- Half of the joint between a drone's leg and its skid. Another half closes on it from the opposite side; the joint plane holds both tube axes. Datum: where those axes cross, at right angles.
- Skid: carbon tube, 16 mm outside, running straight through, with a 4.2 mm cross hole at the datum.
- Leg: carbon tube, 25 mm outside, ending 9 mm from the skid's axis, with a 4.2 mm cross hole 22 mm from that axis. Both holes are square to the joint plane.
- The ground lies 13 mm below the skid's axis.
- Landing load: 84 N, of which 64 N along the leg and 54 N across it, square to the joint plane.
- It gets knocked and is replaced as a spare. -10 to 45 °C.
- 400 a year, plus spares.

With 400 a year and spares on top, one mould pays if one shape serves both sides. I put two clearance holes on one side of the leg and two screw bosses on the other. Turned half round about the leg, the same piece meets itself, and four thread-forming screws, 2.9 x 13 mm, close the joint.

Glass-filled nylon takes knocks and is stiff enough with 3 mm walls round both tubes. The skid's sleeve is 22 mm outside, so it stays 2 mm off the ground. A web 3.75 mm thick ties the two sleeves together and carries the screws. The leg stands on a ledge in its socket, so the landing load doesn't rely on friction.

Nylon creeps, and the clamping force fades with it. The halves leave a 0.5 mm gap to draw up, and each has a 4 mm peg for each tube's cross hole, so neither tube can turn or slide when the grip has gone. Bosses, pegs and web are tapered to leave the mould.

The model, in CadQuery:

```python
"""Tee half. The skid lies along x, the leg along y, the joint plane on z = 0; the half's own face lies 0.25 above it."""

import cadquery as cq

CLEAR = {2: 2.4, 2.5: 2.9, 3: 3.4}
TUBE_D = 25
CLAMP_GAP = 0.5
SKID_D = 16
TEE_D, TEE_H, TEE_SEAT, TEE_L, TEE_SLEEVE, TEE_WEB = 31, 34, 9, 56, 22, 4
TEE_SCREW_X, TEE_SCREW_Y, TEE_BOSS_D, TEE_BOSS_H, TEE_PILOT = 20, (15.5, 27), 6.5, 9, 2.3
TEE_PEG_D, TEE_PEG_H, TEE_PEG_Y = 4, 1.5, 22

TEE_SCREWS, TEE_BOSSES = ([(s * TEE_SCREW_X, y) for y in TEE_SCREW_Y] for s in (-1, 1))


def cones(points, bottom, top, height):
    """Upright cones that stand on the points."""
    cone = cq.Solid.makeCone(bottom, top, height)
    return cq.Workplane("XY").pushPoints(points).eachpoint(lambda loc: cone.moved(loc))


def tee_socket(end):
    return (
        cq.Workplane("XY")
        .polyline([(0, 0), (SKID_D / 2 - 2, 0), (TUBE_D / 2 - 2.5, TEE_SEAT - 1), (TUBE_D / 2, TEE_SEAT), (TUBE_D / 2, end), (0, end)])
        .close()
        .revolve(360, (0, 0, 0), (0, 1, 0))
    )


end, sleeve, socket, skid, leg = TEE_L / 2, TEE_SLEEVE / 2, TEE_D / 2, SKID_D / 2, TUBE_D / 2

skid_sleeve = (
    cq.Workplane("XY")
    .polyline([(-end, 0), (end, 0), (end, skid), (end - 1, sleeve), (1 - end, sleeve), (-end, skid)])
    .close()
    .revolve(360, (0, 0, 0), (1, 0, 0))
)
leg_sleeve = (
    cq.Workplane("XY")
    .polyline([(0, 0), (sleeve - 1.5, 0), (socket, TEE_SEAT), (socket, TEE_H - 1), (leg, TEE_H), (0, TEE_H)])
    .close()
    .revolve(360, (0, 0, 0), (0, 1, 0))
)
web = (
    cq.Sketch()
    .polygon([(2 - end, skid), (end - 2, skid), (end - 3, TEE_H - 2), (3 - end, TEE_H - 2), (2 - end, skid)])
    .vertices(">Y")
    .fillet(4)
)

half = (
    skid_sleeve.union(leg_sleeve)
    .union(cq.Workplane("XY").placeSketch(web).extrude(TEE_WEB, taper=2))
    .union(cones(TEE_BOSSES, TEE_BOSS_D / 2 + 0.2, TEE_BOSS_D / 2, TEE_BOSS_H))  # for the other half's screws
)

# roots of the sleeves and bosses on the web
half = (
    half.edges()
    .filter(
        lambda e: abs(e.Center().z - TEE_WEB) < 0.01
        and abs(e.Center().x) < end - 4
        and e.Center().y < TEE_H - 3
        and e.Length() > 8
    )
    .fillet(0.6)
)

half = (
    half.intersect(
        cq.Workplane("XY", origin=(0, 0, CLAMP_GAP / 2)).box(2 * TEE_L, 2 * TEE_L, TEE_L, centered=(True, True, False))
    )
    .cut(cq.Workplane("YZ").circle(skid).extrude(TEE_L, both=True))
    .cut(tee_socket(TEE_H))
    # pegs that key both tubes when the clamp has crept
    .union(
        cones(
            [(0, 0, skid - TEE_PEG_H), (0, TEE_PEG_Y, leg - TEE_PEG_H)],
            TEE_PEG_D / 2 - 0.1,
            TEE_PEG_D / 2,
            TEE_PEG_H + 0.5,
        )
    )
    .cut(cq.Workplane("XY").pushPoints(TEE_SCREWS).circle(CLEAR[3] / 2).extrude(TEE_H))
    .cut(cones(TEE_BOSSES, TEE_PILOT / 2 + 0.1, TEE_PILOT / 2, TEE_BOSS_H))
)

result = half
```
